- Holds the inboard spokes of a hub motor wheel, and joins its shell to its cover. 6,000 a year.
- Datums: the shell's joint face, plus toward the frame; one shell screw as 0°.
- Shell: 173 mm bore, 7.5 mm deep; six M4 threads on 91.6 mm radius at 0°, 60° and so on. O-ring 170 × 2 mm.
- Spokes: twelve of 13 gauge, on 96.5 mm radius, at 7.5° and 22.5° from each shell screw, pulled to about 800 N each.
- Cover: joint at 14; a spigot for a 153 mm bore, with a 150 × 2 mm O-ring; six M4 screws on 82 mm radius, at 30° from the shell's. Two M4 jack screws in the cover, on the same radius at 45° and 225°, push against this part.
- The motor, 148.6 mm across, must pass through with the wheel laced.
- Outside diameter: 225 mm at most.
- Rain and road salt.

The motor has to leave through the middle, so this is a wide ring with a collar, not a disc. At 6,000 a year it is die-cast in A380; only the joints, spigot, bore and holes are cut, and all but seats and threads is powder-coated.

Six lugs carry two spokes each and reach 100 mm radius, with a rim of 91 mm between them to save metal. Outside each 2.8 mm hole some 2.1 mm remain. Over 4 mm of thickness, less draft and chamfers, 800 N shears two such strips with about 54 MPa, which A380 bears.

The spigot is 172.9 mm across and 6.5 mm long, so it centres in the shell without touching bottom. Its groove squeezes the 2 mm O-ring by a quarter.

The collar's 153 mm bore clears the motor by 2.2 mm all round. Its wall is only 3.5 mm thick, so the cover's screws get bosses on the outside. Two more pads stand beside them, for screws that jack the cover off.

The part in build123d (millimetres):

```python
"""Spoke flange, from its joint with the shell at z = 0.

The brief's 0°, a shell screw, is at -7.5° here; x runs through a spoke hole.
"""

from math import cos, radians, sin, tan
from build123d import *

LUGS = 6
LUG_TIP_R = 100
LUG_HALF = 16.7  # half width at the tip
LUG_FLARE = 15  # of each side
LUG_CORNER = 2.5
FRONT_LUG_ANGLE = -7.5
REAR_LUG_ANGLE = 7.5
SPOKE_R = 96.5
SPOKE_PAIR = 15
SPOKE_D = 2.8
STOCK = 0.4  # on cast faces that are machined
DRUM_BORE = 173
FLANGE_SCREW_R = 91.6
M4_THREAD = 9.2
PILOT_PLAY = 0.1
FLANGE_THICK, FLANGE_RIM_R = 4, 91
COLLAR, COLLAR_R, COLLAR_BORE, COVER_SCREW_R = 14, 80, 153, 82
SPIGOT, SPIGOT_GROOVE = 6.5, (-4.9, -2.2)  # on flange and cover alike
FLANGE_RING = (170, 2)
JACK_ANGLE = 15  # from a cover screw; two of these screws jack the cover off its O-ring
PITCH = {2: 0.4, 3: 0.5, 4: 0.7, 5: 0.8, 8: 1.25, 12: 1.75}
CLEARANCE = {2: 2.2, 3: 3.4, 4: 4.5, 5: 5.5}
CUT = Mode.SUBTRACT


def polar(r, angle):
    return (r * cos(radians(angle)), r * sin(radians(angle)))


def circle_of(r, count, start=0):
    return [polar(r, start + 360 * k / count) for k in range(count)]


def pairs_of(r, count, start, apart):
    return [polar(r, start + 360 * k / count + side * apart / 2) for k in range(count) for side in (-1, 1)]


REAR_SPOKES = pairs_of(SPOKE_R, LUGS, REAR_LUG_ANGLE, SPOKE_PAIR)
FLANGE_SCREWS = circle_of(FLANGE_SCREW_R, LUGS, FRONT_LUG_ANGLE)
COVER_SCREW_ANGLE = FRONT_LUG_ANGLE + 180 / LUGS
COVER_SCREWS = circle_of(COVER_SCREW_R, LUGS, COVER_SCREW_ANGLE)


def outline(points, plane=Plane.XY):
    """A sketch through points (u, v), or (u, v, radius) for a rounded corner."""
    with BuildSketch(plane) as sketch:
        with BuildLine():
            Polyline([p[:2] for p in points], close=True)
        make_face()
        for p in points:
            if len(p) == 3:
                fillet(sketch.vertices().sort_by_distance(p[:2])[0], p[2])
    return sketch.sketch


def spin(points, mode=Mode.ADD):
    """Revolves a half section of (r, z) points about z."""
    revolve(outline(points, Plane.XZ), Axis.Z, mode=mode)


def bosses(places, points, mode=Mode.ADD):
    """Round features at places, from their flank of (r, z) points."""
    with BuildPart(mode=Mode.PRIVATE) as feature:
        spin([(0, points[0][1]), *(p for p in points if p[0]), (0, points[-1][1])])
    with Locations(*places):
        add(feature.part, mode=mode)


def holes(places, d, z0, z1):
    bosses(places, [(d / 2, z0), (d / 2, z1)], CUT)


def tap_drill(size, thread):
    """Diameter and full depth of the drill for a blind thread."""
    return size - PITCH[size], thread + 2 * PITCH[size]


def tapped(places, size, z, thread, way=1):
    """Blind threads from the face at z, with a chamfer and the drill's point."""
    core, depth = tap_drill(size, thread)
    flank = [(size / 2 + 0.8, -0.5), (size / 2, 0.3), (size / 2, thread), (core / 2, thread), (core / 2, depth), (0, depth + 0.18 * core)]
    bosses(places, [(r, z + way * h) for r, h in flank], CUT)


def ears(count, start, r0, r1, width, z0, z1, draft):
    """Round-ended pads from r0 to r1, which narrow from z0 toward z1."""
    with BuildPart(mode=Mode.PRIVATE) as ear:
        for z in (z0, z1):
            with BuildSketch(Plane.XY.offset(z)):
                with Locations(((r0 + r1) / 2, 0)):
                    SlotCenterToCenter(r1 - r0, width - 2 * abs(z - z0) * tan(radians(draft)))
        loft(ruled=True)
    with PolarLocations(0, count, start):
        add(ear.part)


def lugged(z, rim_r, tip_r, half, blend, angle):
    """The outline of a spoke flange: a rim with six flared lugs."""
    root, tip = [(LUG_TIP_R + x, half - x * tan(radians(LUG_FLARE))) for x in (-25, 5)]
    with BuildSketch(Plane.XY.offset(z)) as sketch:
        Circle(rim_r)
        with PolarLocations(0, LUGS, angle):
            Polygon((root[0], -root[1]), (tip[0], -tip[1]), tip, root, align=None)
        Circle(tip_r, mode=Mode.INTERSECT)
        for r, radius in ((rim_r, blend), (tip_r, LUG_CORNER)):
            fillet([v for v in sketch.vertices() if abs(Vector(v).length - r) < 0.01], radius)
    return sketch.sketch


def seat(d, mouth, bottom, inner=0, lead=0.5):
    """Half section of a turned bore, from its chamfered mouth to its shoulder."""
    way = 1 if bottom > mouth else -1
    return [(inner, mouth - way), (d / 2 + lead + 1, mouth - way), (d / 2, mouth + way * lead), (d / 2, bottom), (inner, bottom)]


def skim(r0, r1, z0, z1):
    """Takes the stock off a flat ring."""
    spin([(r0, z0), (r1, z0), (r1, z1), (r0, z1)], CUT)


def cast_spigot(bore):
    return [(0, -SPIGOT - STOCK), (bore / 2 + STOCK, -SPIGOT - STOCK), (bore / 2 + STOCK + 0.3, -STOCK)]


def turn_spigot(bore, o_ring):
    """Joint face, spigot and O-ring groove."""
    r, (near, far) = (bore - PILOT_PLAY) / 2, SPIGOT_GROOVE
    spin([(r - 8, -SPIGOT - 1), (r - 8, -SPIGOT), (r - 0.5, -SPIGOT), (r, -SPIGOT + 0.5), (r, near), (o_ring[0] / 2, near),
          (o_ring[0] / 2, far), (r, far), (r, 0), (LUG_TIP_R + 1, 0), (LUG_TIP_R + 1, -SPIGOT - 1)], CUT)


def cast_flange():
    bore, top = COLLAR_BORE / 2 - STOCK, COLLAR + STOCK
    with BuildPart() as flange:
        with BuildSketch(Plane.XY.offset(-STOCK)):
            add(lugged(0, FLANGE_RIM_R, LUG_TIP_R, LUG_HALF, 3, REAR_LUG_ANGLE))
        extrude(amount=FLANGE_THICK + STOCK, taper=3)
        ears(LUGS, FRONT_LUG_ANGLE, FLANGE_SCREW_R - 4, FLANGE_SCREW_R, 9.4, -STOCK, FLANGE_THICK, 3)
        # spigot, and the collar with its bosses for the cover
        spin([*cast_spigot(DRUM_BORE), (DRUM_BORE / 2 + 1.5, FLANGE_THICK), (COLLAR_R + 0.4, FLANGE_THICK, 1), (COLLAR_R, top), (0, top)])
        ears(LUGS, COVER_SCREW_ANGLE, COLLAR_R - 2, COVER_SCREW_R, 9.4, FLANGE_THICK - 1, top, 2)
        ears(2, COVER_SCREW_ANGLE + JACK_ANGLE, COLLAR_R - 1, COVER_SCREW_R - 1, 7.4, FLANGE_THICK - 1, top, 2)
        bosses(COVER_SCREWS, [(1.55, top + 0.1), (1.2, top - 9)], CUT)
        spin([(0, -SPIGOT - 1), (82, -SPIGOT - 1), (81.7, 0.5, 1), (bore, 0.5, 0.8), (bore - 0.3, top + 1), (0, top + 1)], CUT)
    return flange.part


with BuildPart() as flange:
    add(cast_flange())
    turn_spigot(DRUM_BORE, FLANGE_RING)
    skim(COLLAR_BORE / 2 - 2, COVER_SCREW_R + 6, COLLAR, COLLAR + 1)
    spin(seat(COLLAR_BORE, COLLAR, -1, lead=0.8), CUT)
    tapped(COVER_SCREWS, 4, COLLAR, M4_THREAD, -1)
    holes(FLANGE_SCREWS, CLEARANCE[4], -1, FLANGE_THICK + 1)
    bosses(REAR_SPOKES, [(SPOKE_D / 2 + 1, -0.5), (SPOKE_D / 2, 0.5), (SPOKE_D / 2, FLANGE_THICK - 0.9), (SPOKE_D / 2 + 1.4, FLANGE_THICK + 0.5)], CUT)

result = flange.part
```
